- Carries control electronics, about 3 kg, low in a vehicle's hull, and draws heat from a 500 W converter.
- Datum: tray centre; x right, y forward, in mm.
- Two floor rails run under y ±80, with M8 threads at x ±270.
- M5 screws: converter -260 ±58, ±58; radio 35, ±58; battery manager 120, ±58; contactor 215 ±34, 32; charge contactor 215 ±34, -42; fuses 312, ±58.
- M3 spacers of the controller board: -98 ±85, ±66 and -98 ±28, ±52.
- It goes in from above through an opening 744 mm wide. A bulkhead stands 108 mm ahead of the datum, and the opening ends 100 mm behind it.
- The hitch's two pivot pins are fitted after the tray. Their ends then reach in through the hull's sides to x ±342 at y -65, with their axis 79 mm above the tray's underside.
- Units are changed from above; nobody can reach underneath.
- Shocks from rough ground. 25 a year.

Nobody can hold a nut under the tray, so every unit screws into the tray itself. That sets the thickness: 5 mm of aluminium gives an M5 screw six turns of thread, where thinner sheet would need inserts.

The tray is one flat laser-cut plate of 5052, 700 x 190 mm, with 14 M5 and eight M3 threads. It needs no bends, since the rails support it along both long edges. It passes the opening with 22 mm to spare at each end and stays 13 mm clear of the bulkhead.

A bare plate under the converter's foot also spreads its heat over the whole area, which a plastic tray would not. Four 9 mm holes take the M8 screws into the rails. So the tray can be fitted out on the bench and lowered in complete, before the hitch's pivot pins. These leave 684 mm between them, 16 mm less than the tray's length, so a tray that is changed later has to be tilted and go in one end first.

The part in CadQuery (millimetres):

```python
"""Rear tray."""

import cadquery as cq

RAIL_XS = (-270, -90, 90, 270)
TRAY = (700, 190, 5)
TRAY_RAIL = 80
BOARD_X = -98
BOARD_POSTS = ((85, 66), (28, 52))
SIDES = (1, -1)


def corners(u, v):
    return [(-u, -v), (u, -v), (u, v), (-u, v)]


CONVERTER_X, CONVERTER_FEET = -260, corners(58, 58)
RADIO_X, RADIO_FEET = 35, [(0, -58), (0, 58)]
BMS_X, BMS_FEET = 120, [(0, -58), (0, 58)]
CONTACTOR_AT, CHARGER_AT, CONTACTOR_FEET = (215, 32), (215, -42), [(-34, 0), (34, 0)]
BRANCH_X = 312
REAR_UNITS = [
    ((CONVERTER_X, 0), CONVERTER_FEET),
    ((RADIO_X, 0), RADIO_FEET),
    ((BMS_X, 0), BMS_FEET),
    (CONTACTOR_AT, CONTACTOR_FEET),
    (CHARGER_AT, CONTACTOR_FEET),
    ((BRANCH_X, 0), RADIO_FEET),
]
REAR_FEET = [(x + u, y + v) for (x, y), feet in REAR_UNITS for u, v in feet]
BOARD_HOLES = [p for half in BOARD_POSTS for p in corners(*half)]
BOARD_FEET = [(BOARD_X + u, v) for u, v in BOARD_HOLES]
TRAY_SCREWS = [(x, s * TRAY_RAIL) for x in (RAIL_XS[0], RAIL_XS[-1]) for s in SIDES]

result = (
    cq.Workplane("XY")
    .box(*TRAY, centered=(True, True, False))
    .edges("|Z")
    .fillet(10)
    .faces(">Z")
    .workplane(origin=(0, 0, TRAY[2]))
    .pushPoints(TRAY_SCREWS)
    .hole(9)
    .pushPoints(REAR_FEET)
    .hole(5)
    .pushPoints(BOARD_FEET)
    .hole(3)
)
```
